- Guides the sliding stem of a pneumatic vacuum valve, on the room-air side of its bellows.
- Seat: a 14 mm bore in a 316L cap, 14 mm deep, ending on a shoulder with a 12.6 mm hole. The seat's wall is 1 mm thick. Only 1 mm is free above the seat.
- Stem: 316L, 11.92 mm in diameter, moving 25 mm each way.
- The bush must leave the stem at least 0.04 mm of play once it is in its seat.
- If the gate jams at 7 bar, the stem presses sideways on the bush with about 1.1 kN.
- Life between services: 40,000 cycles, which is 40,000 × 50 mm = 2 km of sliding.
- It is baked with the valve at 200 °C and must not come loose.
- 300 needed each year.

Stainless sliding on stainless tends to seize, so the stem runs in tin bronze, CuSn12, which also stands the 200 °C bake where most plastics would creep.

The bush is a plain turned ring, 14 mm long, using the full depth of the seat. In a jam the mean pressure is 1,100 N/(12 × 13.4 mm) = 7 MPa, low for bronze.

Outside it measures 14.03 mm, so it presses into the seat with 0.03 mm of grip. Bronze expands slightly more than stainless, so the bake does not loosen it. A much heavier grip would strain the seat's 1 mm wall.

The bore is made 12 mm. Pressing in can close it by no more than about the 0.03 mm of grip, which leaves the stem 0.05 mm or more.

Both outer edges and both edges of the bore have 0.3 mm chamfers. The outer ones start the bush in its seat. The inner ones are there because a sharp edge at either end of the bore can scrape the stem, above all under a side load.

The model, in OpenSCAD:

```openscad
// Stem bush.

$fn = 96;

STEM_D = 12;
BUSH_OD = 14;
BUSH_L = 14;
BUSH_GRIP = 0.03;
CHAMFER = 0.3;

module bush(outside, inside, length, c) {
    ro = outside / 2;
    ri = inside / 2;
    rotate_extrude()
        polygon([
            [ri + c, 0],
            [ro - c, 0],
            [ro, c],
            [ro, length - c],
            [ro - c, length],
            [ri + c, length],
            [ri, length - c],
            [ri, c]
        ]);
}

bush(BUSH_OD + BUSH_GRIP, STEM_D, BUSH_L, CHAMFER);
```
